Ultrasonic pairs look out of our indoor robot in four places, and each needs a neat surround that also holds it. That makes 800 a year, white to match the body.

Datum: the middle of the opening. In three places the opening is a level slot with round ends, 56 × 31 mm, in a curved plastic wall 3.5 mm thick with an outer radius of 266 mm. The surround's flat front face is to lie 264 mm from the curve's centre. In the fourth place the surround is bonded on a flat panel with 20 mm holes behind it.

The two transducers stand 26 mm apart on the level centre line, in soft rubber sleeves 19 mm in diameter that end 0.5 mm behind the front face. They must stay isolated from the body. The pair weighs 18 g.

The surround is a flat plate, so it can be milled from ABS sheet and painted; ABS also bonds well to a plastic shell. It must not be laser cut: ABS melts and chars in the beam, and its fumes contain hydrogen cyanide. No mould is needed, and one shape serves both the curved wall and the flat panel.

The outline is 55.6 × 30.6 mm, which leaves a 0.2 mm glue line all round. Thickness is the real choice. Across 56 mm the curved wall falls back by 1.5 mm, so its inner edge at the slot's ends lies 261 mm from the centre. A 5 mm plate with its face at 264 mm reaches back to 259 mm, so the glue line runs to the wall's inner edge everywhere. It also surrounds 4.5 mm of each sleeve.

The two holes are 19.2 mm, an easy fit that does not squeeze the rubber. Nor does it hold the pair: the sleeves are bonded in with silicone, which stays soft and keeps them isolated. They leave 6.8 mm between them and at least 5 mm to the edge.

The model, in build123d:

```python
"""Sonar bezel."""

from build123d import *

SIDES = (-1, 1)
BOND = 0.2  # glue line
SONAR_SLOT = (56, 31)
SONAR_PITCH = 26
SONAR_SLEEVE = 19
BEZEL_T = 5


def pair(x, y=0):
    return [(i * x, y) for i in SIDES]


with BuildPart() as bezel:
    with BuildSketch():
        SlotOverall(SONAR_SLOT[0] - 2 * BOND, SONAR_SLOT[1] - 2 * BOND)
        with Locations(*pair(SONAR_PITCH / 2)):
            Circle(SONAR_SLEEVE / 2 + 0.1, mode=Mode.SUBTRACT)
    extrude(amount=-BEZEL_T)

result = bezel.part
```
